Please design the large belt wheel on a robot's countershaft. A 14-tooth motor pulley drives it at 4:1 through an HTD 5M belt, 410 long and 9 wide. The motor pulley has flanges.

Datum: the upper face of the shaft's head, z up, mm. The head is 15 across and 2 thick, and the wheel rests on it. The shaft is 10 across with a 3 mm parallel key that starts at z=2 and has a rounded end. The next pulley sits on the wheel at z=9, and a screw clamps the stack. The belt's middle is at z=3.5.

The arm's floor is at z=-4.5, and ribs stand 49 to each side of the axis.

The wheel passes up to 3.5 N m, reversing, at up to 1,150 rpm. It starts and stops constantly, so keep its inertia low. Dry air, 1,000 a year.

4:1 from 14 teeth means 56 teeth, so the wheel is 88 mm across. With the belt on it, it stays clear of the ribs at 49 mm. Low inertia points to aluminium: 6061-T6, turned, toothed on the mill and broached.

The rim is 11 mm wide for a 9 mm belt. It has no flanges, since those on the motor pulley guide the belt. The shaft's head sits in a recess 2 mm deep, so the wheel can reach below the head's face and keep its middle on the belt's.

The key is the tight spot. 3.5 N m at 5 mm radius is 700 N, on 1.2 × 5.5 mm of keyway flank: about 106 MPa, well below the alloy's yield.

Six 18 mm holes on a 50 mm circle take out 45 g, a quarter of the solid disc. They leave 7 mm between holes and nearly 8 mm under the teeth.

The model, in build123d:

```python
"""Counter wheel; z = 0 is its lower face, 2 mm below the datum on the shaft's head."""

import math
from collections import namedtuple
from build123d import *

LEAD_IN = 0.5


def ring(circle, count, first=0):
    return [(circle / 2 * math.cos(math.radians(first + 360 * k / count)), circle / 2 * math.sin(math.radians(first + 360 * k / count))) for k in range(count)]


BELT_PITCH = 5
TOOTH_R = 1.6
TOOTH_TIP_R = 0.48
TOOTH_DEPTH = 2.16
TOOTH_FLARE = math.radians(10)
MODULE = BELT_PITCH / math.pi
Belt = namedtuple("Belt", "length width wheel pinion z")
J4_MOTOR_BELT = Belt(410, 9, 56, 14, 293.5)


def tip_r(teeth):
    return teeth * MODULE / 2 - 0.57


BEARING = (10, 22, 6)  # 6900
WHEEL_T = 11
WHEEL_HOLES = (50, 6, 18)
COUNTER_HEAD = (15, 2)
COUNTER_KEY = (3, 25, 2)  # width, length, from the head
ADD = Mode.ADD
CUT = Mode.SUBTRACT
CENTRE = [(0, 0)]


def slab(sketch, z0, z1, mode=ADD, taper=0):
    """A plan outline, extruded from height z0 to z1."""
    for face in sketch.faces():
        face = face if face.normal_at().Z * (z1 - z0) > 0 else -face
        extrude(Pos(0, 0, z0) * face, amount=abs(z1 - z0), taper=taper, mode=mode)


def block(x0, x1, y0, y1, z0, z1, mode=ADD):
    with Locations(((x0 + x1) / 2, (y0 + y1) / 2, (z0 + z1) / 2)):
        Box(abs(x1 - x0), abs(y1 - y0), abs(z1 - z0), mode=mode)


def turned(profile, at=CENTRE, mode=ADD, plane=Plane.XY):
    """A profile of (radius, height), revolved about the plane's normal at each point."""
    solid = Solid.revolve(Face(Wire.make_polygon([(r, 0, z) for r, z in profile])), 360, Axis.Z)
    add([plane.location * Pos(x, y) * solid for x, y in at], mode=mode)


def rod(d, z0, z1, at=CENTRE, mode=ADD, plane=Plane.XY):
    turned([(0, z0), (d / 2, z0), (d / 2, z1), (0, z1)], at, mode, plane)


def drilled(d, z0, z1, at=CENTRE, plane=Plane.XY):
    rod(d, z0, z1, at, CUT, plane)


def seat(d, mouth, floor, at=CENTRE):
    """A bore with a lead-in at its mouth."""
    way = math.copysign(LEAD_IN, floor - mouth)
    turned([(0, mouth), (d / 2 + LEAD_IN, mouth), (d / 2, mouth + way), (d / 2, floor), (0, floor)], at, CUT)


def keyway_top(d, width):
    return d / 2 + 0.4 * width + 0.2


def keyed_bore(d, width, z0, z1):
    seat(d, z0, z1)
    block(0, keyway_top(d, width), -width / 2, width / 2, z0, z1, CUT)


def groove_flank(teeth):
    """One side of the groove on +X: both ends of its straight flank, and the centre of the tooth's tip radius."""
    tip, rise = tip_r(teeth), Vector(math.cos(TOOTH_FLARE), math.sin(TOOTH_FLARE))
    inward = rise.rotate(Axis.Z, 90)
    foot = Vector(tip - TOOTH_DEPTH + TOOTH_R, 0) + inward * TOOTH_R
    start = foot + inward * TOOTH_TIP_R
    run = math.sqrt(start.dot(rise) ** 2 + (tip - TOOTH_TIP_R) ** 2 - start.length ** 2) - start.dot(rise)
    return foot, foot + rise * run, start + rise * run


def toothed(teeth):
    """The section of an HTD 5M pulley: round grooves, flared flanks and rounded tooth tips."""
    tip, (foot, lip, centre) = tip_r(teeth), groove_flank(teeth)
    land = centre.normalized() * tip
    corner = centre + (lip + land - centre * 2).normalized() * TOOTH_TIP_R
    at = lambda k, p, side=1: Vector(p.X, side * p.Y).rotate(Axis.Z, 360 * k / teeth)
    edges = []
    for k in range(teeth):
        edges += [Edge.make_three_point_arc(at(k, land, -1), at(k, corner, -1), at(k, lip, -1)), Edge.make_line(at(k, lip, -1), at(k, foot, -1)),
                  Edge.make_three_point_arc(at(k, foot, -1), at(k, Vector(tip - TOOTH_DEPTH, 0)), at(k, foot)),
                  Edge.make_line(at(k, foot), at(k, lip)), Edge.make_three_point_arc(at(k, lip), at(k, corner), at(k, land)),
                  Edge.make_three_point_arc(at(k, land), at(k + 0.5, Vector(tip, 0)), at(k + 1, land, -1))]
    return Face(Wire(edges))


circle, count, d = WHEEL_HOLES
with BuildPart() as wheel:
    slab(toothed(J4_MOTOR_BELT.wheel), 0, WHEEL_T)
    drilled(COUNTER_HEAD[0] + 1, 0, COUNTER_HEAD[1])
    keyed_bore(BEARING[0], COUNTER_KEY[0], COUNTER_HEAD[1], WHEEL_T)
    drilled(d, 0, WHEEL_T, ring(circle, count))

result = wheel.part
```
